Design the piece that covers the spine and sets the waist size in a walking aid's two-part belt. Measured from the spine, the rear end of each belt half is placed anywhere from 18 to 130 mm out, to suit waists of 75 to 120 cm. On its inner face each half carries a patch of hook tape 50 mm high, from 7 to 47 mm in from that rear end. The piece must cover both patches fully at every setting and hold them by their hooks. At the spine it is sewn to 50 mm webbing, which runs about 9 mm further out than the piece's place inside the halves. It lies against the wearer's clothing, in sweat, and 20,000 are made a year.

The widest setting fixes the length. A patch then ends 130 + 47 = 177 mm from the spine, so the pad reaches 180 mm each way, 360 mm in all. Its height of 70 mm leaves 10 mm above and below the 50 mm patch, so the halves needn't be placed exactly.

I take 3 mm foam sold with loop fabric on its outer face. The one sheet then pads the spine and is also the fastener, with nothing sewn on. It is thin enough to step out between the belt halves and reach the webbing, where a 10 mm wide flat is stitched down.

It is cut on a steel-rule die. The corners have a 15 mm radius, since a square corner would be the first to peel when the wearer bends.

CAD program (CadQuery, mm):

```python
"""Back pad, bent as worn at the narrowest setting; it is cut flat. The origin is inside the waist, midway between the hips: X runs to the wearer's left and is 0 at the spine, Y runs to the rear, and Z runs up from the pad's mid-height."""

import math
import cadquery as cq

HIP_SPAN = 374
TOE_IN = 12.5
PLY_GAP = 0.05
PLATE_X = 9
PLATE_Z = -27
PLATE_R = 95
PLATE_END_T = 4.5
HOOK_T = 1.5
WEBBING_T = 1.2
WEBBING_PLAY = 0.5
SPINE_GAP = 36  # between the rear ends of the belt's halves at the narrowest setting
BACK_PAD_L, BACK_PAD_W, BACK_PAD_T, BACK_PAD_CORNER = 360, 70, 3, 15  # loop-faced; it spans the 260 mm between the halves at a 1200 mm waist
BACK_PAD_SEAM, BACK_PAD_BEND_R = 10, 6  # it is bar-tacked to the webbing at the spine
CLOTH_T, PAD_T, LINING_T = 0.8, 6, 0.5
BINDING_T = 0.5
STIFFENER_T = 1
BACK_ANGLE = 48
BACK_FLAT = 12
BACK_EASE = 36
HOOK_INSIDE_R = PLATE_R - PLATE_END_T - HOOK_T
SPARE_R = HOOK_INSIDE_R - WEBBING_PLAY - WEBBING_T / 2  # of the webbing's spare ends, its outer ply
WEBBING_R = SPARE_R - WEBBING_T - PLY_GAP
BAND_T = CLOTH_T + STIFFENER_T + PAD_T + LINING_T
BAND_R = WEBBING_R - WEBBING_T / 2 - BINDING_T - BAND_T / 2


def polar(radius, angle):
    return cq.Vector(radius * math.cos(math.radians(angle)), radius * math.sin(math.radians(angle)), 0)


ON_BELT = cq.Location((-HIP_SPAN / 2, 0, 0), (0, 0, 1), TOE_IN) * cq.Location(cq.Plane((0, 0, 0), (0, -1, 0), (-1, 0, 0)))
WAIST_AXIS = cq.Location((PLATE_X, 0, PLATE_Z - PLATE_R))


class Run:
    """A strip standing on edge: where its middle starts, its heading, and its steps (length, turn in degrees; 0 is straight)."""

    def __init__(self, start, heading, steps):
        self.start = start
        self.heading = heading
        self.steps = steps

    @property
    def length(self):
        return sum(length for length, _ in self.steps)

    def at(self, distance):
        """The point and the heading that far along."""
        point, heading = self.start, self.heading
        for length, turn in self.steps:
            gone = min(max(distance, 0), length)
            swing = turn * gone / length
            chord = 2 * length / math.radians(turn) * math.sin(math.radians(swing / 2)) if turn else gone
            point, heading, distance = point + polar(chord, heading + swing / 2), heading + swing, distance - length
        return point, heading


def taut(circles, first, last, tails=(2, 2)):
    """A strip pulled tight round circles (centre, radius; negative for a right turn), from one heading to another, with straight tails."""
    headings, straights = [first], []
    for (a, ra), (b, rb) in zip(circles, circles[1:]):
        gap = b - a
        straights.append(math.sqrt(gap.Length ** 2 - (rb - ra) ** 2))
        headings.append(math.degrees(math.atan2(gap.y, gap.x) - math.atan2(rb - ra, straights[-1])))
    steps = [(tails[0], 0)]
    for (_, radius), before, after, straight in zip(circles, headings, headings[1:] + [last], straights + [tails[1]]):
        turn = math.copysign((after - before) * math.copysign(1, radius) % 360, radius)
        steps += [(radius * math.radians(turn), turn), (straight, 0)]
    centre, radius = circles[0]
    return Run(centre + polar(radius, first - 90) - polar(tails[0], first), first, steps)


def end_edges(part, run, thickness):
    ends = [run.at(0)[0], run.at(run.length)[0]]
    across = part.edges().filter(lambda e: abs(e.Length() - thickness) < 0.01)
    return across.filter(lambda e: any(math.dist(e.Center().toTuple()[:2], end.toTuple()[:2]) < 0.01 for end in ends))


def waist_circles(radius):
    """Anticlockwise from the left hip round the back to the right hip."""
    x, y, _ = (ON_BELT * WAIST_AXIS).toTuple()[0]
    hip = cq.Vector(-x, y, 0)
    back = hip - polar(BACK_EASE, BACK_ANGLE) + polar(BACK_FLAT, BACK_ANGLE + 90)
    left = [(hip, radius), (back, radius + BACK_EASE)]
    return left + [(cq.Vector(-centre.x, centre.y, 0), r) for centre, r in reversed(left)]


def back_pad_run():
    """It lies inside both halves, and steps out between their ends to the webbing."""
    radius = BAND_R - BAND_T / 2 - BINDING_T - BACK_PAD_T / 2
    hip, back = waist_circles(radius)[:2]
    inner = back[0].y + back[1]
    outer = inner - radius + WEBBING_R - (WEBBING_T + BACK_PAD_T) / 2
    left = [
        hip,
        back,
        (cq.Vector(SPINE_GAP / 2 - BINDING_T, inner + BACK_PAD_BEND_R, 0), -BACK_PAD_BEND_R),
        (cq.Vector(BACK_PAD_SEAM / 2, outer - BACK_PAD_BEND_R, 0), BACK_PAD_BEND_R),
    ]
    circles = left + [(cq.Vector(-centre.x, centre.y, 0), r) for centre, r in reversed(left)]
    starting_at = lambda first: taut(circles, first, -first, (BACK_PAD_CORNER + 1,) * 2)
    return starting_at(90 + math.degrees((starting_at(90).length - BACK_PAD_L) / 2 / radius))


BACK_PAD_RUN = back_pad_run()
run = BACK_PAD_RUN
thickness = BACK_PAD_T
low = -BACK_PAD_W / 2
high = BACK_PAD_W / 2
corner = BACK_PAD_CORNER


def edge(s, way):
    point, heading = run.at(s)
    return (point + polar(thickness / 2, heading + way)).toTuple()[:2]


# Out along one side of the strip, and back along the other
outline = cq.Workplane("XY", origin=(0, 0, low)).moveTo(*edge(0, 90))
gone = 0
for way, steps in ((90, run.steps), (-90, run.steps[::-1])):
    if way < 0:
        outline = outline.lineTo(*edge(gone, way))
    for length, turn in steps:
        step = math.copysign(length, way)
        if turn:
            outline = outline.threePointArc(edge(gone + step / 2, way), edge(gone + step, way))
        else:
            outline = outline.lineTo(*edge(gone + step, way))
        gone += step

part = outline.close().extrude(high - low)
result = end_edges(part, run, thickness).fillet(corner)
```
